A cryopump's cold head has a displacer that slides in an 18 mm honed bore. Two slit sealing rings close the gap round it, and gas leaks through their slits. We need the ring that lies behind them and covers those slits.

- Front rings: 18 mm outside, 15.4 mm bore, each 1.5 mm wide, side by side. Their slits are half a turn apart.
- Groove in the displacer: 3.15 mm wide, floor 10 mm in diameter. The displacer is 17.8 mm across on both sides of it, and the ring has to get over that.
- At the bottom of the groove sits a garter spring 1.5 mm thick, which needs 0.2 mm of radial play. Its outward push must reach the front rings through this ring.
- Up to 0.5 bar across the seal, in dry helium, at about 77 K.
- Stroke 13 mm, 2.4 times a second, for 8,000 hours without lubricant.
- 300 a year.

The ring has to block two slits and still pass the spring's push outward. I turn it from tube in a filled bearing grade of PTFE, which runs dry against the front rings and bends far enough to be sprung over the 17.8 mm displacer.

It is 15.4 mm outside, to lie against the front rings' bore, and 13.4 mm inside, which leaves the spring its 1.5 mm plus 0.2 mm of play. At 3 mm wide it spans both front rings and keeps 0.15 mm of side play in the groove.

One 0.4 mm slit cuts it through. PTFE shrinks by about 2% on the way to 77 K, so a closed ring would draw in by 15.4 × 0.02 = 0.3 mm on diameter and hold the spring back. Slit, it opens with the spring, and the gap grows to roughly 1.4 mm. Fitted with that gap a quarter turn from the other two, it stays more than 10 mm round the ring from either.

The part in build123d (millimetres):

```python
"""Backing ring."""

from build123d import *

BORE_1 = 38
BORE_2 = 18
RING_T = 1.3
RING_W = 1.5
RING_GROOVE = 3.15
BACKING_T = 1
RING_SLIT = 0.4


def steps(z, *rows):
    """Corners (diameter, z) of a turned outline that starts at z. A row: diameter, z of its end, chamfer at its start, at its end."""
    corners = []
    for d, end, *chamfers in rows:
        first, last = chamfers or (0, 0)
        corners += [(d - 2 * first, z)] * bool(first) + [(d, z + abs(first)), (d, end - abs(last))] + [(d - 2 * last, end)] * bool(last)
        z = end
    return corners


def bush(d, bore, length):
    return {"outside": steps(0, (d, length)), "inside": steps(0, (bore, length))}


BACKING_RING = bush(BORE_2 - 2 * RING_T, BORE_2 - 2 * (RING_T + BACKING_T), 2 * RING_W)


def turned(outside, inside, grooves=(), recesses=()):
    with BuildPart() as piece:
        with BuildSketch(Plane.XZ):
            Polygon(*[(d / 2, z) for d, z in outside + inside[::-1]], align=None)
            for cuts, side in ((grooves, Align.MIN), (recesses, Align.MAX)):
                for d, z, width in cuts:
                    with Locations((d / 2, z)):
                        Rectangle(d / 2, width, align=(side, Align.CENTER), mode=Mode.SUBTRACT)
        revolve(axis=Axis.Z)
    return piece.part


section = BACKING_RING

with BuildPart() as ring:
    add(turned(**section))
    Box(BORE_1, RING_SLIT, RING_GROOVE, align=(Align.MIN, Align.CENTER, Align.MIN), mode=Mode.SUBTRACT)

result = ring.part
```
